Once a motor's guide tube has been screwed in to set the bearing preload, something has to lock it there for good: 3,000 a year. The tube's M14 × 0.75 thread stands 4.7 mm out of a flat, round boss 22 mm across; above it a bare groove, 12.9 mm in diameter, runs up to 6.2 mm from the boss and should not show. From there up the tube is a plain 14 mm, with two notches at its top end for a spanner. A mounting plate with a 22.1 mm bore is later lowered over the tube and past this part. The tube sees 15 N sideways, 33 mm above the boss. Tightening must be possible with a hook spanner without turning the tube, in a dry indoor instrument.

A lock nut on the tube's own thread jams against the boss and holds the setting without touching the bearings. I turn it from free-cutting steel 11SMnPb30 and blacken it.

The outside is 20 mm, so the plate's 22.1 mm bore passes with about 1 mm a side. The thread is 4 mm long, over five turns, and stays within the tube's 4.7. At 13.2 mm inside, it can't pass the plain 14 mm above, so the nut goes on from the tube's lower end, before the tube is screwed in.

Above a 3.3 mm band, the nut narrows by a cone to a 16.7 mm skirt, bored 14.6 to clear the tube. At 7.3 mm overall, the skirt covers the bare groove.

Three slots, 2.6 mm wide, take the hook spanner. Their floors are 8.5 mm from the axis, just outside the skirt's 8.35 mm radius, so they cut the band and leave the skirt whole. A second spanner, in the notches at the tube's top, keeps the tube from turning with the nut.

CAD program (CadQuery, mm):

```python
"""Ring nut."""

import cadquery as cq

EDGE = 0.2
SLEEVE_D = 14
RING_D, RING_H = 20, 7.3
RING_BAND, RING_CONE = 3.3, 1.6
SKIRT_D, SKIRT_BORE = 16.7, 14.6
RING_THREAD_L = 4
RING_SLOTS = 3
RING_SLOT_W, RING_SLOT_R, RING_SLOT_FLOOR = 2.6, 1.05, 8.5

nut = (
    cq.Workplane("XZ")
    .polyline([
        (SLEEVE_D / 2, 0),
        (RING_D / 2 - EDGE, 0),
        (RING_D / 2, EDGE),
        (RING_D / 2, RING_BAND),
        (SKIRT_D / 2, RING_BAND + RING_CONE),
        (SKIRT_D / 2, RING_H - EDGE),
        (SKIRT_D / 2 - EDGE, RING_H),
        (SKIRT_BORE / 2, RING_H),
        (SKIRT_BORE / 2, RING_THREAD_L + (SKIRT_BORE - SLEEVE_D) / 2),
        (SLEEVE_D / 2, RING_THREAD_L),
    ])
    .close()
    .revolve(360, (0, 0, 0), (0, 1, 0))
)

slot = (
    cq.Workplane("XY")
    .box(RING_D, RING_SLOT_W, RING_H, centered=(False, True, False))
    .edges("|Z")
    .fillet(RING_SLOT_R)
    .translate((RING_SLOT_FLOOR, 0, 0))
)
for i in range(RING_SLOTS):
    nut = nut.cut(slot.rotate((0, 0, 0), (0, 0, 1), i * 360 / RING_SLOTS))

result = nut
```
